Behind a robot joint's reducer, this part holds the motor's stator, the rotor's rear bearing and a brake bolt's guide. Heights start at its front face.

- Twelve M4 screws on a 102 mm circle, from 15°, clamp it against a ledge at 4 mm. The bore is Ø110.6 before the ledge and Ø93 behind. A bearing plate in front is clamped with it; that plate's Ø84.99 spigot enters the stator's bore by 2.5 mm.
- Stator Ø85, from 9 to 32 mm; windings Ø80.6, to 37.5 mm.
- Bearing Ø42 x 7, from 38.5 mm, with a 0.5 mm wave washer behind and 0.2 mm float.
- Brake catch Ø41.2, from 49 to 50.9 mm. A 3 mm bolt meets it at 49.7 mm, 105°, with 180 N side load; it runs 5.2 mm above its solenoid's foot. The solenoid guides it over 10.5 mm, from radius 24 mm outward, with 0.05 mm play a side.
- Behind: three M3 posts at radius 31 mm (35°, 155°, 275°); solenoid and heat block, two M2 screws each (26.3 mm out along 105° and 8.2 mm to either side; 27.5 mm out along 205° and 6 mm to either side); motor leads at 252°, radius 36.5 mm.
- Reducer reaction 335 N m; 10 W from the heat block.
- 4,000 a year.

One cup lines up stator and bearing and carries heat to the joint's housing. 6061-T6 conducts well. It is forged as a cup, so little is cut from inside, then turned from both sides and anodised.

The 4 mm flange is clamped against the ledge and passes the reaction by friction. Behind it the wall is 3.9 mm thick. The stator stops on a shoulder at 32 mm; the bore beyond clears the windings by 0.9 mm.

The 6 mm floor ends at 44.5 mm, the level of the solenoid's foot, and takes the threads and a 7 mm hole for the leads. The bearing's seat runs on to 46.2 mm, where a lip backs the wave washer.

A collar, 2.6 mm thick, surrounds the catch. Its slot supports the bolt close to the load, and so eases the solenoid. A 3.2 mm slot would not: it would leave the bolt 0.1 mm a side, but the solenoid's guides stop the bolt at 0.08 mm there (0.05 + 0.1 x 2.8 / 10.5), or 0.09 mm with its bending, and would take the load. The slot is therefore 3.05 to 3.07 mm wide after anodising, and stops the bolt at 0.035 mm at the most. That lets the solenoid stand 0.04 mm off centre: before its screws are tightened, it is slid to either side until the bolt stops it in the slot, and set midway. Its height can't be set, so the slot's floor lies 0.14 mm under the bolt, level with the lip.

CAD program (CadQuery, mm):

```python
"""Large motor housing. A flanged cup for the stator; its floor carries the rear bearing, and its collar guides the brake bolt.

z is the joint's axis and points to the rear; the front face, from which the brief counts its heights, lies at z = 41.
"""

import math
import cadquery as cq

CUP_SLIP = 0.05
BOND = 0.025  # a side, in bonded seats
LEAD, PILOT_LEAD = 0.5, 0.3  # lead-in chamfers
THREAD = {4: (0.7, 4.5)}  # pitch, clearance hole
GEAR_FACE = 4
PLATE = 3
CUP_FLANGE = 4
CUP_FLOOR = 6
BEARING_WIDTH = 7
CLUTCH_ROOM = 2.7
CLUTCH_WASHER = 0.76
CLUTCH_FLOAT = 0.4
END_FLOAT = 0.2
BOLT_SLOT = 3.05  # +0.02 after anodising: the slot stops the bolt before the solenoid's guides do
BOLT_HEIGHT = 5.2
BOLT_TIP = 2.9
SOLENOID_EAR = (2.3, 8.2)
SOLENOID_ANGLE = 105
POST_ANGLES = (35, 155, 275)
MOTOR_LEAD_ANGLE = 252
PLUG_ANGLES = {"J3": 205}  # of the plugs on the circuit board behind this part; the heat block lies under J3
HEAT_SCREWS = 12

# the arm kit's sizes
bearing = 21
wave = (17.5, 0.5)
star_r = 20.6
collar = 23.8
post = 31
bridge = 27.5
lead_hole = 7

# the large joint's sizes
gear, gear_length, gear_circle = 55, 34, 51
gear_screws = (12, 4, 40)
stator, stack, winding, bare = 42.5, 23, 5.5, 2.2
cup_r, leads = 46.5, 36.5

# the levels along its axis that follow from them
brim = GEAR_FACE + gear_length
ledge = brim + PLATE + CUP_FLANGE
front_bearing = brim + 1
stack_from = front_bearing + BEARING_WIDTH + 4
stack_to = stack_from + stack
floor = stack_to + winding + 1
back = floor + CUP_FLOOR
star = floor + BEARING_WIDTH + CLUTCH_ROOM + CLUTCH_WASHER
collar_floor = star - CLUTCH_FLOAT - 0.5


def polar(r, angle):
    return r * math.cos(math.radians(angle)), r * math.sin(math.radians(angle))


z, top = brim + PLATE, back + BOLT_HEIGHT + 3.5
spring, clear = floor + BEARING_WIDTH + wave[1] + END_FLOAT, stator - bare + 0.9
outer, seat, race, mouth = cup_r - CUP_SLIP, stator + BOND, bearing + 0.01, star_r + 0.6

# the half section, (r, z): up the outside, down the inside
outline = [
    (gear, z),
    (gear, ledge - LEAD),
    (gear - LEAD, ledge),
    (outer, ledge),
    (outer, back - 1),
    (outer - 1, back),
    (collar, back),
    (collar, top - LEAD),
    (collar - LEAD, top),
    (mouth, top),
    (mouth, collar_floor),
    (wave[0], collar_floor),
    (wave[0], spring),
    (race, spring),
    (race, floor + LEAD),
    (race + LEAD, floor),
    (clear, floor),
    (clear, stack_to),
    (seat, stack_to),
    (seat, z + PILOT_LEAD),
    (seat + PILOT_LEAD, z),
]
cup = cq.Workplane("XZ").polyline(outline).close().revolve(360, (0, 0, 0), (0, 1, 0))

count, m, _ = gear_screws
cup = cup.cut(
    cq.Workplane("XY")
    .polarArray(gear_circle, 180 / count, 360, count)
    .circle(THREAD[m][1] / 2)
    .extrude(back)
)

rear = cq.Workplane("XY", origin=(0, 0, back))
cup = cup.cut(rear.pushPoints([polar(post, a) for a in POST_ANGLES]).circle(3 / 2).extrude(-CUP_FLOOR))

solenoid_face = star_r + 0.5 + BOLT_TIP  # the radius at which the pulled bolt clears the catch by 0.5
solenoid_ears = [(solenoid_face + SOLENOID_EAR[0], side * SOLENOID_EAR[1]) for side in (1, -1)]
cup = cup.cut(
    rear.transformed(rotate=(0, 0, SOLENOID_ANGLE))
    .pushPoints(solenoid_ears)
    .circle(2 / 2)
    .extrude(-CUP_FLOOR)
)

heat_block_screws = [(bridge, side * HEAT_SCREWS / 2) for side in (1, -1)]
cup = cup.cut(
    rear.transformed(rotate=(0, 0, PLUG_ANGLES["J3"]))
    .pushPoints(heat_block_screws)
    .circle(2 / 2)
    .extrude(-CUP_FLOOR)
)

cup = cup.cut(rear.pushPoints([polar(leads, MOTOR_LEAD_ANGLE)]).circle(lead_hole / 2).extrude(-CUP_FLOOR))

# the bolt's slot, down to the lip
cup = cup.cut(
    cq.Workplane("XY", origin=(0, 0, collar_floor))
    .transformed(rotate=(0, 0, SOLENOID_ANGLE))
    .center(collar - 1.5, 0)
    .box(7, BOLT_SLOT, 10, centered=(True, True, False))
)

result = cup
```
